A motor winds up a breaker's closing spring through this wheel, which turns freely on the camshaft and takes the shaft along by a pawl. It runs on a bush 56 mm outside, which is pressed into it; the bush's 62 mm collar stands 8.8 mm out of the front face and ends 0.2 mm short of the camshaft's bearing. The driving pinion has 17 teeth of module 4, is 32 mm wide, and its axis is 204 mm away. From the wheel's axis, seen from the front, the pawl's 20 mm pivot pin sits at (-75, 90) mm, and a spring post with a 12 mm spigot at (-35, 128) mm. The pawl works behind the wheel, in the plane of a disc on the shaft that starts 5 mm behind the rear face. Peak torque is 1500 N m at 25° a second, for 10,000 windings; 300 wheels a year.

Centre distance and pinion fix the teeth: 2 x 204 / 4 - 17 = 85, on a 340 mm pitch circle. At 1500 N m they carry 8.8 kN. With a 30 mm face that is 74 MPa before the tooth-form factor, well within tempered 42CrMo4.

The blank is turned from a disc, then bored, hobbed and nitrided. Nitriding hardens the flanks with little distortion, so the teeth need no grinding; only the seats are honed.

A hub 80 mm across stands 4.8 mm out of the rear face. It keeps the wheel 0.2 mm off the disc, so the pawl has its room. The bush's collar stops the wheel the other way, so it can't wander by more than 0.4 mm in all.

Four 70 mm holes take out about 3.6 kg. They are spaced unevenly to leave solid metal around the pawl's pin and the spring post, and 25 mm of rim stays under the teeth.

The model, in CadQuery:

```python
"""Charging wheel."""

from math import acos, cos, degrees, pi, radians, sin, tan
import cadquery as cq


def polar(r, angle, about=(0, 0)):
    return about[0] + r * cos(radians(angle)), about[1] + r * sin(radians(angle))


SLIP = 0.2
LEVER_T = 20
JOURNAL = 50
WHEEL_Y = 76
WHEEL_T = 30
DISC_Y = 101
RETURN_L = 25
POST_SEAT = 5
POST_SPIGOT = 12
PIVOT_D = 20
WHEEL_GEAR = (4, 85)
BACKLASH = 0.2
WHEEL_HUB_D, WHEEL_HUB_L, WHEEL_HUB_ROOT = 80, DISC_Y - LEVER_T - WHEEL_Y - SLIP, 1
PAWL_PIVOT = (-75, 90)
PAWL_SEAT = (-35, 98)


def teeth(module, count):
    """Involute teeth of 20 degrees, the first on +x."""
    pitch = module * count / 2
    base, root, tip = pitch * cos(radians(20)), pitch - 1.25 * module, pitch + module

    def half(r):
        roll = acos(base / r)
        return degrees((pi * module - BACKLASH * 2) / (4 * pitch) + tan(radians(20)) - radians(20) - tan(roll) + roll)

    foot = half(root)
    radii = [root + (tip - root) * f for f in (0, 0.12, 0.35, 0.65, 1)]
    sketch = cq.Workplane("XY").moveTo(*polar(root, -foot))
    for k in range(count):
        a = k * 360 / count
        sketch = (
            sketch.spline([polar(r, a - half(r)) for r in radii[1:]], includeCurrent=True)
            .threePointArc(polar(tip, a), polar(tip, a + half(tip)))
            .spline([polar(r, a + half(r)) for r in radii[-2::-1]], includeCurrent=True)
            .threePointArc(polar(root, a + 180 / count), polar(root, a + 360 / count - foot))
        )
    return sketch.close()


hub = WHEEL_HUB_D / 2
hub_boss = (
    cq.Workplane("XZ")
    .moveTo(0, -WHEEL_HUB_L)
    .lineTo(hub, -WHEEL_HUB_L)
    .lineTo(hub, -WHEEL_HUB_ROOT)
    .tangentArcPoint((hub + WHEEL_HUB_ROOT, 0), relative=False)
    .lineTo(hub + 5, 0)
    .lineTo(hub + 5, 1)
    .lineTo(0, 1)
    .close()
    .revolve(360, (0, 0, 0), (0, 1, 0))
)

result = (
    teeth(*WHEEL_GEAR)
    .extrude(WHEEL_T)
    .union(hub_boss)
    .faces(">Z")
    .workplane(origin=(0, 0, WHEEL_T))
    .hole(JOURNAL + 6)
    .pushPoints([polar(105, a) for a in (45, 190, 260, 335)])
    .hole(70)
    .pushPoints([PAWL_PIVOT])
    .hole(PIVOT_D)
    .pushPoints([polar(RETURN_L + POST_SEAT, 90, PAWL_SEAT)])
    .hole(POST_SPIGOT)
)
```
